Two mower blades, each sweeping a radius of 201 mm at 76 m/s, need a wall round the left blade and along the front of the cutting chamber, to hold in clippings and stones. With the left blade's axis and the cutting plane as datum, the right axis lies 388 mm to the right and 131 mm ahead; the roof's underside is 68 mm up but drops to 28 mm up from 166 mm left of the axis outward; a second wall wraps the right blade at 206 mm inside radius and begins at its front, square to the line between the axes. The rear between the blades stays open as an outlet, the wall should reach 12 mm below the cutting plane, and 200 are made a year.

The wall is a strip, so a laser-cut blank and a roll make it without a die. I use 3.04 mm S235, welded under the roof.

One end is rolled to a half circle of 206 mm inside radius, which leaves 5 mm to the blade tips. The strip then runs straight for 409.5 mm, the distance between the axes. As both chambers have the same radius, this line is tangent to both, and the end meets the second wall without a step. At the rear the half circle stops square to the line of axes, where the outlet begins.

The strip is 80 mm high, from the roof to 12 mm below the blades. Where the roof drops on the left, about 75 degrees of the arc is cut down to 40 mm. This notch is in the flat blank, so nothing has to be trimmed after rolling.

The part in CadQuery (millimetres):

```python
"""Deck skirt. Round the left blade and along the front.

Drawn about the left blade's axis, with the cutting plane at z = 0. The right blade's axis lies straight toward -x,
so the part is turned by STAGGER, 18.7 degrees, from the machine's own directions, in which ROTORS is given.
"""

from math import acos, atan2, degrees, dist
import cadquery as cq

SIDES = RIGHT, LEFT = -1, 1
T_SHEET = 3.04
ROTORS = {RIGHT: (-197, -132), LEFT: (191, -1)}  # the swaths overlap by 14 and together are 790 wide
ROTOR_GAP = dist(*ROTORS.values())
STAGGER = degrees(atan2(ROTORS[LEFT][1] - ROTORS[RIGHT][1], ROTORS[LEFT][0] - ROTORS[RIGHT][0]))
SKIRT_R, SKIRT_DROP, ROOF, LEDGE, STEP_ROOM = 206, 12, 68, 28, 24  # the roof steps down to a ledge under the linkage on each side
DECK_TOP = ROOF + T_SHEET
INSET = {RIGHT: 36, LEFT: 0}
BAR_X = 384
STEP_X = {s: BAR_X - INSET[s] - STEP_ROOM for s in SIDES}

side = LEFT

outside, wall = SKIRT_R + T_SHEET, STEP_X[side] - T_SHEET - side * ROTORS[side][0]
strip = (
    cq.Workplane("XY")
    .workplane(offset=-SKIRT_DROP)
    .moveTo(-ROTOR_GAP, -SKIRT_R)
    .lineTo(0, -SKIRT_R)
    .threePointArc((SKIRT_R, 0), (0, SKIRT_R))
    .lineTo(0, outside)
    .threePointArc((outside, 0), (0, -outside))
    .lineTo(-ROTOR_GAP, -outside)
    .close()
    .extrude(ROOF + SKIRT_DROP)
)
for x, z in ((wall, LEDGE), (wall - T_SHEET, ROOF - T_SHEET)):
    half = degrees(acos(x / outside))
    step = (
        cq.Workplane("XZ")
        .moveTo(SKIRT_R - 1, z)
        .rect(T_SHEET + 2, DECK_TOP - z, centered=False)
        .revolve(2 * half, (0, 0, 0), (0, 1, 0))
        .rotate((0, 0, 0), (0, 0, 1), -STAGGER - half)
    )
    strip = strip.cut(step)

result = strip
```
